Where a drone's leg meets its landing skid, two equal halves close round both tubes. Design that half, for 2,400 a year.

The datum is the skid's axis where the leg's axis crosses it, at right angles. The halves part on the plane through both axes. Both tubes are aluminium, 19.05 mm outside. The leg ends 9.7 mm from the skid's axis. The skid has a 4.1 mm hole through both walls at the crossing, square to both tubes; its wall is 1.2 mm.

On landing, the ground pushes the skid towards the leg with 205 N, or twice that if one skid touches first. The skid must neither turn nor slide in the joint. The ground lies 16 mm below the skid's axis, and the joint must not touch it.

Mud, wet crop and daily washing are normal. Depots change skids with hand tools.

At 2,400 a year one mould pays, and since the half is symmetrical, the same moulding serves both sides. I use PA6-GF30, which is stiff enough to clamp and does not rust.

The landing push goes first from the skid into the tee, and through its grip into the leg. If the tee slips up the leg, the skid meets the leg's end after about 0.2 mm, and that stops it. The tee also has to hold the tubes in line. It grips 50 mm of the skid and about 32 mm of the leg, with walls near 3 mm. Its 12.5 mm outer radius stays 3.5 mm off the ground.

Each half stands back 0.3 mm from the parting plane, so the screws squeeze the tubes before the halves meet. Two M3 holes sit in a 3.5 mm web, 18 mm to each side of the leg's axis and 18 mm above the skid's.

A tapered 4 mm peg stands 2 mm into the bore and enters the skid's hole, so the skid can neither turn nor slide. The outside has draft, and the half leaves the mould along the peg.

The model, in build123d:

```python
"""Tee half."""

from build123d import *

M3_CLEAR = 3.4
WALL = 2.5
CLAMP_PLAY = 0.02
PIPE_D = 19.05
PEG_D = 4
TEE_R, TEE_L, TEE_H, TEE_GAP, TEE_WEB, TEE_SCREW_AT = 12.5, 50, 42, 0.3, 3.5, (18, 18)
BASE = (Align.CENTER, Align.CENTER, Align.MIN)
HANG = (Align.CENTER, Align.CENTER, Align.MAX)
SIDES = (1, -1)
ALONG_Y = Rot(-90, 0, 0)


def half_section(*points):
    """Half the section of a round piece: (radius, z) to revolve about Z, or (x, radius) about X."""
    with BuildSketch(Plane.XZ) as section:
        Polygon(*points, align=None)
    return section.sketch


def holes(places, d, depth):
    """Holes that go down from each place."""
    with Locations(*places):
        Cylinder(d / 2, depth, align=HANG, mode=Mode.SUBTRACT)


def peg(x, tip):
    with Locations((x, 0, tip)):
        Cone(PEG_D / 2 - 0.1, PEG_D / 2, WALL, align=BASE)


def drafted_block(x0, x1, width, height, draft=1):
    with BuildPart() as block:
        with BuildSketch(), Locations(((x0 + x1) / 2, 0)):
            Rectangle(x1 - x0, width)
        extrude(amount=height, taper=draft)
    return block.part


def tee_body():
    """The outside of one half: the skid lies along x and the leg along +y."""
    with BuildPart() as tee:
        revolve(half_section((-TEE_L / 2, 0), (-TEE_L / 2, TEE_R), (TEE_L / 2, TEE_R), (TEE_L / 2, 0)), Axis.X)
        revolve(Rot(0, 0, 90) * half_section((0, 0), (0, TEE_R - 0.2), (TEE_H, TEE_R - 0.2), (TEE_H, 0)), Axis.Y)
        with BuildSketch() as web:
            Polygon((1 - TEE_L / 2, 5), (TEE_L / 2 - 1, 5), (TEE_L / 2 - 1, TEE_SCREW_AT[1] + 3), (9, TEE_H - 3), (-9, TEE_H - 3), (1 - TEE_L / 2, TEE_SCREW_AT[1] + 3), align=None)
            fillet(web.vertices().group_by(Axis.Y)[1], 5)
        extrude(amount=TEE_GAP + TEE_WEB, taper=2)
        add(Pos(0, 0, TEE_GAP) * Rot(0, 0, 90) * drafted_block(-TEE_H, TEE_H - 0.1, TEE_L - 0.2, 2 * TEE_R, 3.5), mode=Mode.INTERSECT)
    return tee.part


with BuildPart() as tee:
    add(tee_body())
    Cylinder((PIPE_D + CLAMP_PLAY) / 2, 2 * TEE_L, rotation=(0, 90, 0), mode=Mode.SUBTRACT)
    holes([Pos(0, TEE_H + 1, 0) * ALONG_Y], PIPE_D + CLAMP_PLAY, TEE_H - 3)
    peg(0, PIPE_D / 2 - 2)
    holes([(side * TEE_SCREW_AT[0], TEE_SCREW_AT[1], TEE_GAP + TEE_WEB) for side in SIDES], M3_CLEAR, TEE_WEB)

result = tee.part
```
